A robot gripper hangs from its arm by one plate. Above the plate is a round adapter, 62 mm in diameter with a 24 mm bore for a cable, and four M6 screws on a 50 mm circle run up through it. Below, the gripper's U-shaped body offers two side walls, 104 mm apart inside and 80 deep, each with clearance holes for two M4 screws at ±28 mm, 4 mm below the plate's upper face. The gripper weighs about 2.5 kg and holds 5 kg at 126 mm below that face and 95 mm to one side, in any attitude. The space under the plate holds a motor. Twenty a year are needed.

The plate passes the gripper's load from two walls into four screws near the middle. The 5 kg alone give 5 × 9.81 × 0.158 = 7.7 N m at worst, or 74 N at each wall, so strength is easy and the threads set the thickness.

It is a rectangle of 104 × 80 × 8 mm, milled from 6061-T6 plate and anodised. Milling gives the two end faces that locate the body's walls. With 8 mm of thickness, the M4 threads in those faces lie in the middle and keep 2 mm of metal above and below. They are 9.5 mm deep.

Four 6.6 mm holes on the 50 mm circle take the M6 screws, whose heads bear on the underside. A 24 mm hole continues the adapter's bore for the cable.

The model, in FreeCAD:

```python
"""Gripper top."""

import math
import FreeCAD as App
import Part
from FreeCAD import Vector

TOOL_PCD = 50
GRIP = (120, 80, 112)
GRIP_WALL = 8
PITCH = {3: 0.5, 4: 0.7, 5: 0.8, 6: 1, 8: 1.25, 12: 1.75, 16: 1.5, 20: 1.5}  # M16 and M20 as on cable glands
TAP_DRILL = {3: 2.5, 4: 3.3, 5: 4.2, 6: 5, 8: 6.8, 12: 10.2, 16: 14.5, 20: 18.5}
CLEARANCE = {3: 3.4, 4: 4.5, 5: 5.5, 6: 6.6, 8: 9, 12: 13}
POINT = 0.5 / math.tan(math.radians(59))  # height of a drill's point for each mm across
X = Vector(1, 0, 0)
Z = Vector(0, 0, 1)
BOTH = (-1, 1)


def circle(d, count, start=0):
    angles = [math.radians(start + 360 * k / count) for k in range(count)]
    return [(d / 2 * math.cos(a), d / 2 * math.sin(a)) for a in angles]


def hole(at, way, d, depth):
    over = 1
    return Part.makeCylinder(d / 2, depth + 2 * over, Vector(*at) - way * over, way)


def tapped(at, way, m, depth):
    over = 1
    d = TAP_DRILL[m]
    drilled = depth + 3 * PITCH[m]
    corners = [(0, -over), (m, -over), (m, depth), (d, depth), (d, drilled), (0, drilled + POINT * d)]
    points = [Vector(across / 2, 0, z) for across, z in corners]
    face = Part.Face(Part.makePolygon(points + points[:1]))
    tool = face.revolve(Vector(0, 0, 0), Z, 360)
    return tool.transformed(App.Placement(Vector(*at), App.Rotation(Z, way)).toMatrix())


def clear(at, way, m, depth):
    return hole(at, way, CLEARANCE[m], depth)


GRIP_IN = GRIP[0] / 2 - GRIP_WALL
TOP_SCREWS = [(s, y, -GRIP_WALL / 2) for s in BOTH for y in (-28, 28)]
TOP_HOLES = [hole((0, 0, 0), Z * -1, 24, GRIP_WALL)]
TOP_HOLES += [clear((x, y, 0), Z * -1, 6, GRIP_WALL) for x, y in circle(TOOL_PCD, 4, 45)]
TOP_EDGE_HOLES = [tapped((s * GRIP_IN, y, z), X * -s, 4, 9.5) for s, y, z in TOP_SCREWS]

part = Part.makeBox(2 * GRIP_IN, GRIP[1], GRIP_WALL, Vector(-GRIP_IN, -GRIP[1] / 2, -GRIP_WALL))
result = part.cut(TOP_HOLES + TOP_EDGE_HOLES)
Part.show(result)
```
